The rear of a robot's charging dock is hollow and open below. Close it. Datum: floor under the tray's centre, y to the rear.

The opening is a 72.2 mm radius about the datum, from y 32 back, joined to a 33.3 mm radius about y 71. Screw bosses end at z 4.6, at (±48, 41) and (±25, 84), for 2 x 6 mm screws. Two stick-on feet, 8 mm across and 1 thick, go under your part at (±36, 52).

Inside, a 1.6 mm circuit board stands across at y 84.7, its foot at z 4. Two contact pins at x ±14, z 13 have flanges, 5.5 mm across, that end at y 43.1, with 1.8 mm solder cups behind. A robot bumps each with 1.3 N, and they mustn't creep back.

A steel weight, 58 x 22 x 2, lies at y 64, with 3.2 mm holes at x ±22. Yearly need: 30,000.

Besides closing the hole, this lid holds three things in place, so it is moulded in ABS with their supports on it.

The plate is 1.6 mm thick and follows the opening with 0.3 to 0.5 mm of play. Its underside is at z 1, so the 1 mm feet reach the floor. Four cups rise to the bosses and sink the screw heads.

Behind each pin stands a rib, 0.4 mm clear of the flange and ending at z 11.8, just under the solder cup. A slanted tip leads it past the flange as the lid closes. It is 6 mm deep and 1.75 mm thick at its root, so a bump gives 1.3 N x 8.5 mm / 10.5 mm³ = 1.1 MPa.

Two notched ribs at x ±9 take the board's foot, with sloping sides that guide it in. Two 2.9 mm pegs locate the weight, which is then bonded.

The part in build123d (millimetres):

```python
"""Dock cover."""

import math
from build123d import *

WALL = 2.0
RIB = 1.3
DRAFT = 0.7
CLEAR_D = 2.3
EGG_R = 62.5
TOWER_D = 7.2
TOWER_BORE = 4.6
SEAT_T = 1.6
PAD_PITCH = 28.0
PAD_T = 0.5
PAD_Y = 50.0
PADS = (PAD_PITCH / 2, -PAD_PITCH / 2)
BOARD_T = 1.6
PARKED_Y = -20.0  # the centre of the egg-shaped robot as it charges
DOCK_R = 75.0
BANK_Y = (27.0, 43.0)
FOOT_T = 1.0
BEACON_R = 26.0
SKIRT_R = 35.0
BEACON_Y = PARKED_Y + EGG_R + 2.5 + BEACON_R
CONTACT_Z = 13.0
CONTACT_L = 10.0
CONTACT_FLANGE = (5.5, 0.8)
CONTACT_CUP = (1.8, 3.5)
CONTACT_TRAVEL = 3.0
CONTACT_Y = PARKED_Y + PAD_Y + PAD_T - CONTACT_TRAVEL / 2  # the free tip: the parked robot presses it half way in
BARREL_Y = CONTACT_Y + CONTACT_TRAVEL + 0.3
COVER_T, COVER_Y, COVER_SEAT = 1.6, BANK_Y[0] + 5.4, 4.6
COVER_SCREWS = [(side * x, y) for x, y in ((48, 41), (25, BEACON_Y + 13)) for side in (1, -1)]
BALLAST, BALLAST_Y, BALLAST_HOLE, BALLAST_PEGS = (58.0, 22.0, 2.0), 64.0, 3.2, [(22, 0), (-22, 0)]
BEACON_BOARD, BEACON_BOARD_Y, BEACON_BOARD_Z = (-15.0, 0.0, 15.0, 52.0), BEACON_Y + 14.5, 4.0
BOARD_FORK_X = 9.0


def turned(*points):
    """A body of revolution about z, through (radius, z) corners."""
    with BuildPart() as body:
        with BuildSketch(Plane.XZ):
            Polygon(*points, align=None)
        revolve(axis=Axis.Z)
    return body.part


def peg(at, d, root, tip, draft=DRAFT):
    """A round boss or core pin along z: d across at its tip, and wider toward its root."""
    wide = d / 2 + abs(tip - root) * math.tan(math.radians(draft))
    return turned((0, root), (wide, root), (d / 2, tip), (0, tip)).moved(Location(at))


def pad(at, w, l, root, tip, r=0.0, draft=DRAFT):
    """A rib or pocket along z: w by l with corners r at its tip, and wider toward its root."""
    more = abs(tip - root) * math.tan(math.radians(draft))
    with BuildPart() as body:
        for z, grow in ((root, more), (tip, 0)):
            with BuildSketch(Plane.XY.offset(z)), Locations(at):
                RectangleRounded(w + 2 * grow, l + 2 * grow, r + grow) if r else Rectangle(w + 2 * grow, l + 2 * grow)
        loft(ruled=True)
    return body.part


def pin(at, d, z0, z1):
    """A plain pin hole along z."""
    return peg(at, d, z0, z1, 0)


def both_sides(body):
    return [body, body.mirror(Plane.YZ)]


top, play = FOOT_T + COVER_T, WALL + 0.3
stop, board = BARREL_Y + CONTACT_L + CONTACT_FLANGE[1] + 0.4, BEACON_BOARD_Y - BOARD_T / 2
with BuildPart() as buttress:  # stands behind a contact's flange, under its cup, with a lead-in
    with BuildSketch(Plane.YZ), Locations((stop, 0)):
        crest = CONTACT_Z - CONTACT_CUP[0] / 2 - 0.3
        Polygon((-0.12, top), (6, top), (2, crest), (0.7, crest), (0, crest - 0.7), align=None)
    extrude(amount=RIB, both=True)
    add(pad((0, stop), RIB + 0.2, 20, top, CONTACT_Z), mode=Mode.INTERSECT)
with BuildPart() as cover:
    with BuildSketch(Plane.XY.offset(FOOT_T)):
        Circle(DOCK_R - 1 - play)
        with Locations((0, BEACON_Y)):
            Circle(SKIRT_R + 0.3 - play)
        with Locations((0, COVER_Y)):
            Rectangle(2 * DOCK_R, 2 * DOCK_R, align=(Align.CENTER, Align.MAX), mode=Mode.SUBTRACT)
    extrude(amount=COVER_T)
    add([peg(at, TOWER_D, top, COVER_SEAT) for at in COVER_SCREWS])
    add([peg((x, BALLAST_Y + y), BALLAST_HOLE - 0.3, top, top + BALLAST[2] + 1) for x, y in BALLAST_PEGS])
    add([buttress.part.moved(Location((x, 0))) for x in PADS] + both_sides(pad((BOARD_FORK_X, board), RIB, BOARD_T + 4.4, top, BEACON_BOARD_Z + 3)))
    add(pad((0, board), 2 * BEACON_BOARD[2], BOARD_T + 0.1, BEACON_BOARD_Z + 4, BEACON_BOARD_Z, 0, 15), mode=Mode.SUBTRACT)
    add([peg(at, TOWER_BORE, 0, COVER_SEAT - SEAT_T) for at in COVER_SCREWS] + [pin(at, CLEAR_D, 0, COVER_SEAT) for at in COVER_SCREWS], mode=Mode.SUBTRACT)

result = cover.part
```
